Please design the output shaft of a small servo. It takes 4.9 N m at stall, plus 204 N sideways from the arm. Heights z are from the servo's underside, in mm.

- Two bearings, 6 bore and 3.5 wide, at z 20.3 to 23.8 and 35.85 to 39.35. Their inner rings are 8 across.
- Drive: a 12-tooth pinion, module 0.5, 25 degree, shift +0.35, 12.25 from the axis, toothed from z 27.4 to 32.1. The reduction is 37:12.
- On the pinion's axis a 17.5 wheel turns from z 32.1 to 35.5.
- The housing is 19.7 wide inside.
- An O-ring of 6 bore seals at z 40 to 41.3, in a cover that ends at z 42.
- Arm: 25-tooth socket, 5.9 across, 90 degree vees, 3.2 deep; shaft end at z 45.4; M3 screw.
- A sensor magnet's 2.97 stem, 2.5 long, is bonded into the lower end.

Make 3,000 yearly.

Gear, shaft and spline are one piece, since a joint would have to carry the full 4.9 N m on a 6 mm shaft.

The gear has 37 teeth with a shift of -0.35, which keeps the centres standard. It is 19.15 across, 0.27 clear of each wall. Its 4.4 face stops 0.3 below the neighbouring wheel. At 530 N the flanks need a hard case, so the steel is 16MnCr5 and only the gear is carburised. Spline and thread are masked from the carbon but quenched with the gear, which leaves them tough, with a yield of some 600 MPa.

Between the bearings the shaft is 6.6 across. That gives each inner ring a shoulder and still clears the wheel by 0.19. Fillets of 0.3 join it to the gear.

At the spline, a 5.3 root round the M3 hole sees about 190 MPa in torsion at stall, against a yield in shear of some 340. The vees run out in a slope up to the journal, which leads the O-ring on. The shaft is turned, milled and hobbed, the journals are ground, and it is nickel-plated. As 5 µm of nickel adds 0.01 to a diameter, the journals are ground under size by that much, to finish at 6 js5 (±0.0025); tighter would preload the bearings' thin rings. The gear's teeth are masked from the nickel, since 5 µm on each flank would take half of their 0.02 backlash; they run in grease and can stay bare.

The model, in FreeCAD:

```python
"""Output shaft. Shaft, gear and spline in one piece, at its height in the case."""

import FreeCAD as App
import Part
from FreeCAD import Vector
from math import acos, cos, degrees, pi, radians, sin, tan


class Gear:
    def __init__(self, module, teeth, shift, pressure_angle, backlash):
        self.module = module
        self.teeth = teeth
        self.shift = shift
        self.pressure_angle = pressure_angle
        self.backlash = backlash


LEAD_IN = 0.3
COLLAR_Z = 42
OUTPUT_GEAR = Gear(0.5, 37, -0.35, 25, 0.02)
OUTPUT_FACE = 4.4
FIRST_PINION_LENGTH = 3.4
THIRD_PINION_LENGTH = 8.2
BUSH_PROUD = 0.2
END_PLAY = 0.2
WELL_Z = 23.8
SPLINE_TEETH, SPLINE_D, SPLINE_ROOT_D, SPLINE_LENGTH, SPLINE_TIP, SPLINE_CHAMFER = 25, 5.9, 5.3, 3.2, 45.4, 0.4
RUN_OUT = 0.9  # the vees rise to the journal at about 20 degrees, which leads the O-ring on
ARM_SCREW_D = 3
ARM_SCREW_DEPTH = 6
ARM_SCREW_SINK = 3.8
JOURNAL_D, SHAFT_SHOULDER_D, HUB_FILLET, SHAFT_END_PLAY = 6, 6.6, 0.3, 0.15
BEARING_WIDTH = 3.5
STEM_D = 3
STEM_HOLE_DEPTH = 3.5


def tip_d(gear):
    return gear.module * (gear.teeth + 2 + 2 * gear.shift)


FIRST_Z = WELL_Z + BUSH_PROUD
THIRD_Z = FIRST_Z + FIRST_PINION_LENGTH
PINIONS_TOP = THIRD_Z + THIRD_PINION_LENGTH
THRUST_Z = PINIONS_TOP + END_PLAY
RECESS_Z = THRUST_Z + BUSH_PROUD  # ceiling over the gears
UPPER_BEARING_Z = RECESS_Z - SHAFT_END_PLAY  # on the shaft's upper shoulder
LOWER_BEARING_Z, OUTPUT_GEAR_Z, SPLINE_Z = WELL_Z - BEARING_WIDTH, THIRD_Z, SPLINE_TIP - SPLINE_LENGTH
RUN_OUT_SLOPE = (JOURNAL_D - SPLINE_ROOT_D) / 2 / RUN_OUT


def tooth_outline(gear, outside_d=None, root_d=None):
    """Involute teeth with one tooth on +x, cut off at outside_d and filled up to root_d."""
    pitch_r, angle = gear.module * gear.teeth / 2, radians(gear.pressure_angle)
    base_r, tip_r = pitch_r * cos(angle), (outside_d or tip_d(gear)) / 2
    root_r = root_d / 2 if root_d else pitch_r - gear.module * (1.25 - gear.shift)
    thickness = gear.module * (pi / 2 + 2 * gear.shift * tan(angle)) - gear.backlash
    involute = lambda a: tan(a) - a
    half = lambda r: thickness / (2 * pitch_r) + involute(angle) - involute(acos(min(base_r / r, 1)))
    polar = lambda r, a: Vector(r * cos(a), r * sin(a), 0)
    start_r = max(base_r, root_r)
    radii = [start_r + (tip_r - start_r) * (k / 4) ** 1.5 for k in range(5)]
    pitch = 2 * pi / gear.teeth
    flanks = []
    for side in (-1, 1):
        curve = Part.BSplineCurve()
        curve.interpolate([polar(r, side * half(r)) for r in radii])
        flank = [curve.toShape()]
        if root_r < base_r:
            flank = [Part.makeLine(polar(root_r, side * half(base_r)), polar(base_r, side * half(base_r)))] + flank
        flanks.append(flank)
    tip = Part.Arc(*[polar(tip_r, side * half(tip_r)) for side in (-1, 0, 1)]).toShape()
    gap = Part.Arc(*[polar(root_r, a) for a in (half(start_r), pitch / 2, pitch - half(start_r))]).toShape()
    tooth = flanks[0] + [tip] + flanks[1][::-1] + [gap]
    edges = [edge.rotated(Vector(0, 0, 0), Vector(0, 0, 1), degrees(k * pitch)) for k in range(gear.teeth) for edge in tooth]
    return Part.Face(Part.Wire(edges))


def rim(part, z, diameter):
    return [
        e for e in part.Edges
        if isinstance(e.Curve, Part.Circle)
        and abs(e.Curve.Radius - diameter / 2) < 0.001
        and abs(e.Curve.Center.z - z) < 0.001
    ]


def slab(outline, z0, z1):
    return outline.translated(Vector(0, 0, z0)).extrude(Vector(0, 0, z1 - z0))


def rod(diameter, z0, z1):
    return Part.makeCylinder(diameter / 2, z1 - z0, Vector(0, 0, z0))


gear_top = OUTPUT_GEAR_Z + OUTPUT_FACE
root, clear = SPLINE_ROOT_D / 2, JOURNAL_D / 2 + 0.01

corners = [
    Vector(root, 0, SPLINE_Z),
    Vector(clear, root - clear, SPLINE_Z),
    Vector(clear, clear - root, SPLINE_Z),
]
section = Part.Face(Part.makePolygon(corners + corners[:1]))
vee = section.extrude(Vector(0, 0, SPLINE_LENGTH))
vee = vee.fuse(section.extrude(Vector(RUN_OUT_SLOPE, 0, -1) * (2 * RUN_OUT)))

shaft = rod(SPLINE_D, SPLINE_Z, SPLINE_TIP)
shaft = shaft.makeChamfer(SPLINE_CHAMFER, rim(shaft, SPLINE_TIP, SPLINE_D))
shaft = shaft.fuse(Part.makeCone(JOURNAL_D / 2, SPLINE_D / 2, SPLINE_Z - COLLAR_Z, Vector(0, 0, COLLAR_Z)))
shaft = shaft.fuse(rod(JOURNAL_D, LOWER_BEARING_Z, COLLAR_Z)).removeSplitter()
shaft = shaft.cut([vee.rotated(Vector(0, 0, 0), Vector(0, 0, 1), k * 360 / SPLINE_TEETH) for k in range(SPLINE_TEETH)])
shaft = shaft.fuse(slab(tooth_outline(OUTPUT_GEAR), OUTPUT_GEAR_Z, gear_top)).removeSplitter()
shaft = shaft.fuse(rod(SHAFT_SHOULDER_D, WELL_Z, UPPER_BEARING_Z)).removeSplitter()
shaft = shaft.makeFillet(HUB_FILLET, rim(shaft, OUTPUT_GEAR_Z, SHAFT_SHOULDER_D) + rim(shaft, gear_top, SHAFT_SHOULDER_D))
shaft = shaft.cut(rod(STEM_D, LOWER_BEARING_Z, LOWER_BEARING_Z + STEM_HOLE_DEPTH))
shaft = shaft.cut(rod(ARM_SCREW_D, SPLINE_TIP - ARM_SCREW_DEPTH, SPLINE_TIP))
shaft = shaft.makeChamfer(LEAD_IN, rim(shaft, LOWER_BEARING_Z, JOURNAL_D) + rim(shaft, LOWER_BEARING_Z, STEM_D))
shaft = shaft.makeChamfer((ARM_SCREW_SINK - ARM_SCREW_D) / 2, rim(shaft, SPLINE_TIP, ARM_SCREW_D))

result = shaft
Part.show(result)
```
